- Rotating member of a load brake that keeps an electric actuator's ball screw from running backwards. The screw's thrust presses it against one of two lined rings.
- Thrust: up to 6,100 N either way. Friction torque: 0.12 x 6,100 N x 12.1 mm = 8.9 N m.
- Screw: an 11.96 mm journal with two flats 9.96 mm apart.
- Datum: the end of a stop sleeve, 12.1 x 19.9 mm, in front. The output gear's hub, 19.96 mm, follows 25.5 mm behind it. A locknut clamps all three on the screw.
- Rings: bore 15.2 mm, each 9 mm thick there with its bronze lining. There the front one occupies 0.5 to 9.5 mm, the rear one 14.5 to 23.5 mm. From each, a skirt with a 35.2 mm bore reaches 2 mm further, round this part. The linings are 33 mm outside.
- Thrust bearings: 20 x 35 x 4 mm, one on the far side of each ring, at −3.5 to 0.5 mm and 23.5 to 27.5 mm. The stop sleeve and the gear's hub reach into them and centre their outer washers.
- The rings must run true on this part, and the linings slip on it under load.
- Greased for life, −30 to +70 °C, 20,000 cycles.
- 20,000 a year.

Thrust has to get from the screw to a friction face, and torque back again, within 25.5 mm. One piece does both: a 33 mm collar, 5 mm thick, between two stubs. The collar matches the linings, so their whole face is used. At its root, 4.8 mm thick between two reliefs, it shears at 6,100 / (π x 15 x 4.8) = 27 MPa.

The stubs are 14.96 mm in diameter and carry the rings with 0.24 mm of play. Inside them the bore has two flats, 10 mm apart, along its full length, so the friction torque spreads over 25.5 mm of the screw.

That leaves a stub wall of only 1.5 mm. Its front end meets the stop sleeve on about 47 mm², so a jam presses it there with up to 6,100 / 47 = 130 MPa, on top of the locknut's clamping.

For this, and for the sliding faces, I choose 42CrMo4, turned from bar, broached and hardened to 52 HRC. Stubs and friction faces are then ground, because the rings run on the one and the linings rub on the other.

In a sharp corner between stub and collar, a wheel can't finish stub and face, and hardening can start a crack. So each stub has a relief next to the collar, 1.2 mm wide and 0.3 mm deep, with 0.3 mm radii. It also goes 0.1 mm into the collar's face, for the wheel that grinds the face. It lies inside the lining, clear of the ring's bore, and leaves a wall of 1.2 mm: 6,100 / 58 = 105 MPa, less than at the front end.

CAD program (build123d, mm):

```python
"""Brake hub. z points forward along the screw; the datum, the stop sleeve's end, is at z = 18.5."""

import math
from build123d import *

EDGE, LEAD_IN = 0.3, 20  # broken edges, and the angle of a bore's lead-in, which this part doesn't have
THRUST_T = 4
STUB_D = 15
COLLAR_D = 33
COLLAR_T = 5
RING_WEB = 7.5
LINING_T = 1.5
BRAKE_MID_Z = 6.5
RING_OFFSET = COLLAR_T / 2 + LINING_T
BRAKE_FRONT_Z, BRAKE_REAR_Z = (BRAKE_MID_Z + way * (RING_OFFSET + RING_WEB + THRUST_T) for way in (1, -1))
HUB_FRONT_Z, HUB_REAR_Z = BRAKE_FRONT_Z - THRUST_T + 0.5, BRAKE_REAR_Z + 2  # stop sleeve and gear hub reach into the thrust bearings and centre their outer washers
HUB = [(STUB_D - 0.04, HUB_REAR_Z, BRAKE_MID_Z - COLLAR_T / 2), (COLLAR_D, BRAKE_MID_Z - COLLAR_T / 2, BRAKE_MID_Z + COLLAR_T / 2),
       (STUB_D - 0.04, BRAKE_MID_Z + COLLAR_T / 2, HUB_FRONT_Z)]
DRIVE_D = 12
DRIVE_AF = 10
RELIEF_W, RELIEF_R, RELIEF_SINK = 1.2, 0.3, 0.1  # width along the stub, radius and depth, and depth into the collar's face


def contour(steps, side=1):
    """(r, z) along turned steps with their edges broken, or (r, z, radius) at a rounded one; side is -1 in a bore."""
    points = []
    for k, (d, start, end, *radius) in enumerate(steps):
        for z, way in ((start, 1), (end, -1)):
            rise = side * (d - steps[k - way][0]) / 2 if 0 <= k - way < len(steps) else math.inf
            if radius and z == end:
                points += [(d / 2, z, *radius)] if side > 0 else [(d / 2, z - radius[0]), (d / 2 + radius[0] * math.tan(math.radians(LEAD_IN)), z)]
            elif rise > 2 * EDGE:
                points += [(d / 2 - side * EDGE, z), (d / 2, z + way * EDGE)][::way]
            else:
                points.append((d / 2, z + way * max(2 * rise, 0)))  # a low step is a ramp
    return points


def half_section(outside, inside=None, grooves=(), inner_grooves=()):
    """What is revolved about z."""
    bore = contour(inside, -1) if inside else [(0, outside[0][1]), (0, outside[-1][2])]
    with BuildSketch(Plane.XZ) as section:
        Polygon(*(point[:2] for point in contour(outside)), *bore[::-1], align=None)
        for r, z, radius in (point for point in contour(outside) if len(point) == 3):
            fillet(section.vertices().sort_by_distance((r, z, 0))[0], radius)
        for cuts, align in ((grooves, Align.MIN), (inner_grooves, Align.MAX)):
            for d, start, end in cuts:
                with Locations((d / 2, start)):
                    Rectangle(d / 2, end - start, align=(align, Align.MIN), mode=Mode.SUBTRACT)
    return section.sketch


def double_d(d, across, z=0):
    """A round with two flats."""
    with BuildSketch(Plane.XY.offset(z)) as sketch:
        Circle(d / 2)
        Rectangle(2 * d, across, mode=Mode.INTERSECT)
    return sketch.sketch


with BuildPart() as part:
    revolve(half_section(HUB), Axis.Z)
    # Reliefs where the stubs meet the collar, for grinding and hardening
    with BuildSketch(Plane.XZ):
        with Locations(*((HUB[0][0] / 2, BRAKE_MID_Z + way * (COLLAR_T + RELIEF_W - RELIEF_SINK) / 2) for way in (1, -1))):
            SlotOverall(RELIEF_W + RELIEF_SINK, 2 * RELIEF_R, rotation=90)
    revolve(axis=Axis.Z, mode=Mode.SUBTRACT)
    extrude(double_d(DRIVE_D, DRIVE_AF, HUB[0][1]), HUB[-1][2] - HUB[0][1], mode=Mode.SUBTRACT)

result = part.part
```
